Our drying oven's two wire shelves rest on four upright supports, two on each side wall. One design should serve all four. Heights are from the chamber floor.

The shelf's 6 mm side wires run front to back, centred 9 mm from the wall. Their underside sits at 18 mm or at any of five levels above, 78 mm apart. On top lie 6 mm cross bars, which end 7 mm from the wall and must slide past the support. The wall has M3 nuts at 44, 220 and 396 mm, 12 mm beside the plane that carries the wire. Trays leave 42 mm free at each wall.

With both shelves loaded to 150 N and drawn out 36 mm, the front pair takes 65%: 0.65 × 300 / 2 = 98 N each. Air reaches 250 °C, with water vapour. The supports come off for washing. 4,000 a year.

Hot vapour and washing call for bare stainless steel, so the rail is 1 mm 304, laser-cut, folded once and passivated. Its 20 mm foot lies on the wall. Its 22 mm web stands into the chamber and carries the wires on its cut edge.

Wire and cross bar stack to 12 mm. The notches are 19 mm high, which leaves 7 mm for lifting a shelf. Each starts 5 mm from the wall, 1 mm short of the wire, so a shelf can shift only 1 mm sideways. The notch is open towards the chamber, because the bars must pass through. The lip at its mouth is 4 mm high, and the bars clear it by 2 mm.

Three keyholes hang the rail on M3 screws. Once these are slackened, it rises 9 mm and comes off over their heads. The load pushes it down onto the screws, at 98 / 3 = 33 N each.

Turned half round about the vertical, the same part fits the opposite wall.

CAD program (build123d, mm):

```python
"""Shelf rail. Heights (z) are from the bench under the oven; the chamber floor is at z = 137."""

from itertools import pairwise
from build123d import *

RIGHT = Rot(0, 90, 0)
T = 1
RAIL_W = 22
RAIL_FOOT = 20
RAIL_LOW = 146
RAIL_TOP = 570
NOTCH_X, NOTCH_W, NOTCH_H, NOTCH_LIP = 5, 12, 19, 4
RAIL_SCREW_D, KEYHOLE_W, KEYHOLE_D, KEYHOLE_DROP = 3, 3.4, 7, 9
LEVELS = [155 + 78 * k for k in range(6)]


def grid(xs, ys, zs, way):
    return [Pos(x, y, z) * way for x in xs for y in ys for z in zs]


def about(middle, pitch, count=2):
    return [middle + pitch * (k - (count - 1) / 2) for k in range(count)]


RAIL_HOLES = grid([0], [-12], about(357, 176, 3), RIGHT)
CUT = Mode.SUBTRACT


def front(y):
    return Plane.XZ.offset(-y)


def level(z):
    return Plane.XY.offset(z)


def fold(plane, points, t, length, radius=None):
    """Sheet folded square along the points, its metal on their left; the inside radius is one thickness unless given."""
    radius, line = radius or t, [Vector(p) for p in points]
    normals = [Vector(), *((b - a).normalized().rotate(Axis.Z, 90) for a, b in pairwise(line)), Vector()]
    back = [p + (a + b) * t for p, (a, b) in zip(line, pairwise(normals))]
    with BuildSketch(plane) as section:
        Polygon(*line, *back[::-1], align=None)
        for k in range(1, len(line) - 1):
            outside, inside = (line[k], back[k]) if normals[k].cross(normals[k + 1]).Z > 0 else (back[k], line[k])
            fillet(section.vertices().sort_by_distance(inside)[0], radius)
            fillet(section.vertices().sort_by_distance(outside)[0], radius + t)
    extrude(section.sketch, amount=length, dir=plane.z_dir)


with BuildPart() as rail:
    fold(level(RAIL_LOW), [(RAIL_W, 0), (0, 0), (0, -RAIL_FOOT)], T, RAIL_TOP - RAIL_LOW)
    with BuildSketch(front(0)), Locations([(NOTCH_X, z) for z in LEVELS]):
        Rectangle(NOTCH_W, NOTCH_H, align=Align.MIN)
        with Locations((0, NOTCH_LIP)):
            Rectangle(RAIL_W, NOTCH_H - NOTCH_LIP, align=Align.MIN)
    extrude(amount=T, mode=CUT)
    with BuildSketch(Plane.YZ), Locations([(p.position.Y, p.position.Z) for p in RAIL_HOLES]):  # keyholes: it lifts off its slackened screws
        with Locations((0, (RAIL_SCREW_D - KEYHOLE_DROP) / 2)):
            SlotOverall(KEYHOLE_DROP, KEYHOLE_W, rotation=90)
        with Locations((0, -KEYHOLE_DROP)):
            Circle(KEYHOLE_D / 2)
    extrude(amount=T, mode=CUT)

result = rail.part
```
